- What it does: trims and steadies the foot of a soft flag on each rear fender of a toy car.
- Datum: the flag's axis where it meets the fender's flat top.
- The fender's top is 15.5 mm wide, 7.6 mm of it outboard of the axis, with edges rounded to 0.7 mm.
- A 2.1 mm hole in the fender lies 5.5 mm behind the axis.
- The flag's pole is 3.4 mm thick and rests on the fender. Its barb, also 3.4 mm, is pushed down through the plinth after the plinth is in place.
- Children bend the flag in all directions.
- 200,000 a year.

This is a small black ABS plate, 14 × 18 mm and 1.8 mm high. At 14 mm wide it ends about where the fender's rounded edges begin, so it lies flat. The sides rise straight for 0.5 mm and then slope in by 1.3 mm, which leaves no edge to catch a finger.

The pole passes through a 3.5 mm hole, a running fit that steadies it just above the fender. The hole's mouth is countersunk by 0.8 mm all round. That leads the barb in, and gives the soft pole a slope to bend over rather than a corner.

A 2 mm peg, 1.8 mm long and 5.5 mm behind the hole, places the plate but, being round, lets it turn. The flag must therefore be pushed in while the glue is still wet: pole and peg, each with 0.1 mm of play, then hold the direction to about 1°. The plate is symmetrical left to right, so one moulding serves both fenders.

CAD program (CadQuery, mm):

```python
"""Flag plinth."""

import cadquery as cq

LEAD_IN = 0.3
PEG = 2.0
PLINTH_HALF = 7
PLINTH_LENGTH = 18
PLINTH_HEIGHT = 1.8
FLAG_POLE = 3.4

plinth = (
    cq.Workplane("XY")
    .box(2 * PLINTH_HALF, PLINTH_LENGTH, PLINTH_HEIGHT, centered=(True, True, False))
    .faces(">Z")
    .edges()
    .chamfer(PLINTH_HEIGHT - 0.5)
    .faces(">Z")
    .workplane(origin=(0, 0, PLINTH_HEIGHT))
    .cskHole(FLAG_POLE + 0.1, FLAG_POLE + 0.1 + 2 * 0.8, 90)
)

peg = (
    cq.Workplane("XY", origin=(0, 5.5, -1.8))
    .circle(PEG / 2)
    .extrude(1.8 + 0.5)
    .faces("<Z")
    .edges()
    .chamfer(LEAD_IN)
)

result = plinth.union(peg)
```
